A crab-shaped robot hides each drive wheel in a claw made of two halves. This is the left claw's outer half. Datum: the claw's centre on the seam; mm.

- Inner half, ABS: rim radius 27.7 at the seam, flat foot 16.7 below centre. A lip, radius 25.5 to 26.4, stands 1.2 proud and is broken at the front.
- The inner half's rim has a pincer slot at the front, 3.1 wide at the seam. Its line starts 1.5 below centre and rises forward at 2°. Continue it here, so that the claw reads as a pincer from the side.
- Wheel axis: 3.5 below centre. Tyre 45.9 across and 9 wide, centred on the seam.
- Wheel hub: outer face 5 from the seam, with a 6.3 socket 3.3 deep. This half carries that end.
- Loads: 63 N upward at the socket, 90 N pull outward, drops from 850.
- No gap of 5 or more beside the tyre; no visible fixings.
- 50,000 a year.

With no fixings to show, I join the halves by a solvent weld, so this one is ABS too. A rebate inside the rim takes the inner half's lip. The seam face outside the lip is about 118 mm long and 1.1 mm wide, so a 90 N pull is about 0.7 MPa.

The shell is a crowned disc that stands 9.2 mm out from the seam, with its side panel sunk 0.7 mm. The rim is 2.2 mm thick. Beside the tyre, the open foot leaves about 2 mm.

A hollow stub, 5.95 mm across, reaches 3 mm into the hub. The 63 N acts 1.8 mm from its root and gives about 6 MPa. The inner wall of the pincer slot overlaps the hub's face and stops the wheel drifting outward, with 0.2 mm of play; the shoulder round the stub stands 0.1 mm further back.

The pincer slot runs from the rim almost to the centre. Over the tyre it is only 2.2 mm deep, which leaves a 1.1 mm wall, so it never opens onto the wheel.

The part in CadQuery (millimetres):

```python
"""Left outer claw. It lies on its seam, z = 0, about the claw's centre: +Z is outward, +Y up and, once mirrored, +X forward."""

import math
import cadquery as cq

THIN_WALL = 1.6
DRAFT = 1  # upright walls lean to leave the mould
FIT_DRAFT = 0.6
PLAY = 0.2
END_PLAY = 0.3
CLAW_Z = 26
CLAW_R, CLAW_HALF, CLAW_CROWN = 27.7, 9.2, 10.5
CLAW_FOOT, CLAW_FOOT_DRAFT = 9.3, 3
CLAW_WALL = 2.2
SIDE_R, SIDE_SINK = 21.1, 0.7
NOTCH_W, NOTCH_END, NOTCH_DROP, NOTCH_TILT, NOTCH_EDGE = 3.6, 1.5, 1.5, 2, 0.3
NOTCH_WALL = 1.1
NOTCH_DRAFT = 3
TONGUE_W, TONGUE_H, TONGUE_PLAY = 0.9, 1.2, 0.15  # weld step
TYRE_D, TYRE_W, TYRE_EDGE = 45, 9, 1.6
TYRE_GAP, TYRE_STRETCH = 0.7, 0.45
HUB_HALF = 5
STUB_D, STUB_L, STUB_CORE_D = 6, 3.3, 3.2


def lean(height, angle=DRAFT):
    """How far a drafted wall leans over that height."""
    return abs(height) * math.tan(math.radians(angle))


def polar(radius, angle, centre=(0, 0)):
    return centre[0] + radius * math.cos(math.radians(angle)), centre[1] + radius * math.sin(math.radians(angle))


AXLE_Z = TYRE_D / 2
SIDE_H = CLAW_HALF - SIDE_SINK


def boss(place, d, root, tip, angle=DRAFT):
    """A drafted round, d across at its tip."""
    return cq.Workplane(
        obj=cq.Solid.makeCone(
            d / 2 + lean(tip - root, angle),
            d / 2,
            abs(tip - root),
            cq.Vector(place[0], place[1], root),
            cq.Vector(0, 0, math.copysign(1, tip - root)),
        )
    )


AXLE_IN_CLAW = (0, AXLE_Z - CLAW_Z)


def notch_place(z):
    return cq.Workplane("XY").transformed(rotate=(0, 0, -NOTCH_TILT), offset=(0, -NOTCH_DROP, z))


def claw_body(inset):
    """The crowned disc with its sunk side, or with an inset, the room in it."""
    centre, crown = (CLAW_R - CLAW_CROWN, -0.3), CLAW_CROWN - inset
    height = SIDE_H - 0.85 * inset if inset else CLAW_HALF
    start, end = (math.degrees(math.asin((z - centre[1]) / crown)) for z in (0, height))
    arc = [polar(crown, angle, centre) for angle in (start, (start + end) / 2, end)]
    side = [(0, height)] if inset else [(SIDE_R + 0.3, CLAW_HALF), (SIDE_R, SIDE_H), (0, SIDE_H)]
    return (
        cq.Workplane("XZ")
        .moveTo(*arc[0])
        .threePointArc(arc[1], arc[2])
        .polyline([*side, (0, 0)], includeCurrent=True)
        .close()
        .revolve(360, (0, 0), (0, 1))
    )


def tyre_room(grow):
    """Round the tyre as it sits, stretched, on its rim."""
    return (
        cq.Workplane("XY", origin=(*AXLE_IN_CLAW, -1))
        .circle(TYRE_D / 2 + TYRE_STRETCH + grow)
        .extrude(TYRE_W / 2 + grow + 1)
        .faces(">Z")
        .edges()
        .fillet(TYRE_EDGE + grow)
    )


def claw_notch(end, inset):
    """The pincer's groove, whose floor clears the tyre; with an inset, the wall round it."""
    top = CLAW_HALF + 1
    half = NOTCH_W / 2 + inset + lean(top / 2, NOTCH_DRAFT)
    return (
        notch_place(top)
        .center(-end - NOTCH_W / 2 - CLAW_R / 2, 0)
        .slot2D(CLAW_R + 2 * half, 2 * half)
        .extrude(-top, taper=NOTCH_DRAFT)
        .cut(tyre_room(TYRE_GAP + NOTCH_WALL - inset))
    )


def claw_underside():
    """All that lies below the claw's flat foot."""
    return (
        cq.Workplane("XY")
        .box(4 * CLAW_R, CLAW_R, 4 * CLAW_R)
        .translate((0, -CLAW_R / 2, 0))
        .rotate((0, 0, 0), (1, 0, 0), -CLAW_FOOT_DRAFT)
        .translate((0, CLAW_FOOT - CLAW_Z, 0))
    )


def claw_step(grow, height):
    """The weld step's ring, broken at the notch."""
    gap = (
        notch_place(0)
        .center(-CLAW_R, 0)
        .rect(2 * CLAW_R, NOTCH_W + 2 * NOTCH_WALL + 1 - 4 * grow)
        .extrude(height)
    )
    return (
        cq.Workplane("XY")
        .circle(CLAW_R - CLAW_WALL + TONGUE_W + grow)
        .circle(CLAW_R - CLAW_WALL - 4 * grow)
        .extrude(height)
        .cut(gap)
    )


def on_notch_rim(edge):
    """Whether an edge is where the notch breaks the claw's side or its crown."""
    centre = edge.Center()
    on_side = centre.x < 0 and centre.z > 8
    on_crown = centre.x < -25 and centre.z > 1
    return edge.BoundingBox().ylen < 5 and (on_side or on_crown)


def claw_half(notch_end):
    return (
        claw_body(0)
        .cut(claw_notch(notch_end, 0))
        .edges()
        .filter(on_notch_rim)
        .fillet(NOTCH_EDGE)
        .cut(claw_body(CLAW_WALL).cut(claw_notch(notch_end, NOTCH_WALL)))
        .cut(tyre_room(TYRE_GAP - 0.05))
    )


def make_right_outer_claw():
    shoulder_z = HUB_HALF + END_PLAY
    return (
        claw_half(NOTCH_END)
        # stub axle, the shoulder round it and the weld step
        .union(boss(AXLE_IN_CLAW, STUB_D + 1.6, SIDE_H - THIN_WALL - PLAY / 4, shoulder_z, 3))
        .union(boss(AXLE_IN_CLAW, STUB_D - 0.05, shoulder_z, shoulder_z - STUB_L, FIT_DRAFT))
        .cut(boss(AXLE_IN_CLAW, STUB_CORE_D, shoulder_z - STUB_L, shoulder_z))
        .cut(claw_notch(NOTCH_END, 0))
        .cut(claw_step(TONGUE_PLAY, TONGUE_H + PLAY))
        .cut(claw_underside())
    )


result = make_right_outer_claw().mirror("YZ")
```
